- Moving face of a guided air cylinder; joins the piston rod and two guide shafts and carries the user's tool.
- Datum: centre of the tool face, z toward the cylinder.
- Tool points: x = ±38.1, y = ±19.05. Some tools take 5/16-18 screws from their own side; others are tapped for 1/4 in screws from behind.
- Guide shafts: 19.00 mm, at x = ±50.8, ending at z = 15.9. Each is drawn in by a 3/8 in socket screw, 25.4 mm long, with a head 14.3 × 9.5 mm that must stay below the tool face.
- Rod: 7/16-20 on the centre, ending at z = 6.35. A jam nut locks against the back; 21 mm of rod thread serves both.
- The fixed body comes to z = 31.75; keep 10 mm clear.
- 1,890 N thrust, 300 N sideways. At most 0.5 kg; 155 × 70 mm.
- Dust and splashes. 1,000 a year.

The mass limit rules out steel: this plate weighs about 0.38 kg in aluminium and 1.1 kg in steel. I mill it from 6061-T6 bar and anodise it clear. The shaft seats and rod thread share one set-up, because errors between them would make the slide bind.

The plate is 139.7 × 57.15 × 19.05 mm. The thickness gives 12.7 mm of rod thread and leaves 12.7 mm to the fixed body.

Each shaft enters a 19.05 mm seat, 3.2 mm deep, which locates it while the screw pulls its end face tight. A 10 mm counterbore hides the screw head and leaves 5.9 mm under it. The screw then reaches 19.5 mm into the shaft, about two diameters.

The tool holes are threaded 5/16-18 and counterbored 10.3 mm from behind, 6.35 mm deep. A 1/4 in screw passes through the thread with its head sunk, so one hole serves both kinds of tool.

CAD program (CadQuery, mm):

```python
"""Tooling plate. Origin: the middle of the tool face; the back is at z = PLATE_T, the width along X."""

import cadquery as cq

IN = 25.4
EDGE = 0.4  # broken edges
MOUTH = 0.2  # mouths of the rod thread and of the shaft screws' counterbores
LEAD = 0.5  # lead-in of the shaft seats
TOOL_THREAD = (5 / 16 * IN, IN / 18, 6.55)  # 5/16-18 UNC
ROD_THREAD = (7 / 16 * IN, IN / 20, 25 / 64 * IN)  # 7/16-20 UNF
SHAFT_SPACING = 4 * IN
BLOCK_W = 5.5 * IN
SLEEVE_ID = 3 / 4 * IN
SHAFT_SEAT = 0.125 * IN  # depth of its seat in the plate
PLATE_T, PLATE_W, PLATE_H = 0.75 * IN, BLOCK_W, 2.25 * IN
PLATE_CORNER = 0.5
TOOL_ACROSS, TOOL_UP = 3 * IN, 1.5 * IN
TOOL_CBORE, TOOL_CBORE_DEPTH = 13 / 32 * IN, 0.25 * IN  # for 1/4 socket screws from behind
SCREW_CBORE, SCREW_CBORE_DEPTH = 5 / 8 * IN, 10
SCREW_HOLE = 13 / 32 * IN
SHAFT_YS = (-SHAFT_SPACING / 2, SHAFT_SPACING / 2)
TOOL_HOLES = [(s * TOOL_ACROSS / 2, t * TOOL_UP / 2) for t in (-1, 1) for s in (-1, 1)]

shafts = [(y, 0) for y in SHAFT_YS]

plate = (
    cq.Workplane("XY")
    .box(PLATE_W, PLATE_H, PLATE_T, centered=(True, True, False))
    .edges("|Z")
    .chamfer(PLATE_CORNER)
    .faces("|Z")
    .edges()
    .chamfer(EDGE)
)

# shaft seats
plate = (
    plate.faces(">Z")
    .workplane(origin=(0, 0, 0))
    .pushPoints(shafts)
    .hole(SLEEVE_ID, SHAFT_SEAT)
    .faces(">Z")
    .edges("%CIRCLE")
    .chamfer(LEAD)
)

# from the tool face
plate = (
    plate.faces("<Z")
    .workplane(origin=(0, 0, 0))
    .cskHole(ROD_THREAD[0], ROD_THREAD[0] + 2 * MOUTH, 90)
    .pushPoints(TOOL_HOLES)
    .cskHole(TOOL_THREAD[0], TOOL_THREAD[0] + 2 * EDGE, 90)
    .pushPoints(shafts)
    .cskHole(SCREW_CBORE, SCREW_CBORE + 2 * MOUTH, 90, SCREW_CBORE_DEPTH)
    .pushPoints(shafts)
    .hole(SCREW_HOLE)
)

# from the back
plate = (
    plate.faces(">Z")
    .workplane(origin=(0, 0, 0))
    .cskHole(ROD_THREAD[0], ROD_THREAD[0] + 2 * MOUTH, 90)
    .pushPoints(TOOL_HOLES)
    .cskHole(TOOL_CBORE, TOOL_CBORE + 2 * EDGE, 90, TOOL_CBORE_DEPTH)
)

result = plate
```
